This saddle slides down a pipette's head and takes a removable steel fork with it, which strips the tips. Datum: the plane where the ejector clip presses on it, on the neck's axis, z up, y to the front or rear; both sides are alike.

- Clip: a ring 21 across at z = 0, with a 16.6 sleeve that passes down through.
- Spring: 19.4 across, standing on the head at z = −18, 16 long at rest.
- Head: 11.5 to each side of the axis, with shoulders rising to z = −9.3 beyond x = ±11.
- Fork: stems 11 wide, 0.76 thick, inner faces at y = ±13.05, tops at z = −23. They slide on from below, between rails 11.5 apart on the head.
- Locks: each turns on a 1.5 pin along x at y = ±15.3, z = −20.7, its eyes 11.4 apart.

Travel is 6 mm, load 45 N in all. Expect ethanol and a few steam cycles. 5,000 a year.

It slides on the head and carries two rocking locks, so acetal is the natural choice, injection moulded.

The top is 2 mm thick. After the 6 mm stroke its underside is at z = −8, still 1.3 mm above the head's shoulders. A 16.9 mm hole lets the clip's sleeve through, and the spring presses under the rim.

Two skirts, about 1.7 mm thick, straddle the head with 0.2 mm to spare and keep the saddle straight. Each ends in a lug 11 mm wide that fits between a lock's eyes. The lug's underside, at z = −23, pushes squarely on the fork's stem, so each side takes about half of the 45 N and the lock takes none of it.

Below that ledge a tongue runs down behind the stem, between the head's rails. Its lower end leans inward, so the fork finds its way on. The pins' holes are drilled after moulding, since they run across the mould's pull and must grip.

The part in CadQuery (millimetres):

```python
"""Ejector support. A saddle over the head. Origin on its top face."""

import math
import cadquery as cq

DRAFT = 0.7
SLOPE = math.tan(math.radians(DRAFT))
SHUT_OFF = math.tan(math.radians(3))  # lean of the faces on which cavity and core shut
HEAD_Y = 11.5
SUPPORT_TOP, SUPPORT_W, SUPPORT_H, SUPPORT_T = 70, 30, 21, 2
CLIP_SLEEVE = 16.6
LOCK_Y = 15.3
LOCK_Z = 49.3
LOCK_HOLE = 1.5
FORK_Y = 13.05
FORK_AT = -16.2
FORK_H = 63.2
STEM_W = 11


def slab(plane, points, reach):
    """A polygon on the plane, extruded by the reach to both sides."""
    return cq.Workplane(plane).polyline(points).close().extrude(reach, both=True)


def support_room(flare=0.35):
    """The room between the support's two skirts."""
    inside = HEAD_Y + 0.2
    return slab("YZ", [(-inside, -SUPPORT_T), (-inside - flare, -40), (inside + flare, -40), (inside, -SUPPORT_T)], 40)


def support_mouths():
    """Rebates inside the skirts' ends, which lean the edges of both openings for the mould's shut-off."""
    end = SUPPORT_W / 2 - 0.4
    middle = slab("XZ", [(-end, 0), (40 * SLOPE - end, -40), (end - 40 * SLOPE, -40), (end, 0)], 20)
    return support_room((40 - SUPPORT_T) * SHUT_OFF).cut(middle)


pivot, ledge, half = LOCK_Z - SUPPORT_TOP, FORK_AT + FORK_H - SUPPORT_TOP, STEM_W / 2

# lug for the lock, whose underside pushes the fork, and tongue between the rails, which spreads it
lug = slab("YZ", [(11, -31.5), (12.4, -31.5), (FORK_Y - 0.07, -29.5), (FORK_Y, ledge), (LOCK_Y + 1.7, ledge), (LOCK_Y + 1.7, pivot + 0.6),
                  (LOCK_Y + 0.6, pivot + 2), (11, pivot + 2.4)], half)

lock_holes = (
    cq.Workplane("YZ")
    .pushPoints([(LOCK_Y, pivot), (-LOCK_Y, pivot)])
    .circle(LOCK_HOLE / 2)
    .extrude(half + 1, both=True)
)

support = (
    cq.Workplane("XY", origin=(0, 0, -SUPPORT_H))
    .placeSketch(cq.Sketch().rect(SUPPORT_W, 27.2).vertices().fillet(1))
    .extrude(SUPPORT_H, taper=DRAFT)
    .faces(">Z").edges().fillet(0.6)
    .union(lug)
    .union(lug.mirror("XZ"))
    .cut(support_room())
    .cut(support_mouths())
    .cut(cq.Workplane("XY", origin=(0, 0, -3)).circle((CLIP_SLEEVE + 0.3) / 2).extrude(4))
    .cut(lock_holes)
)

result = support
```
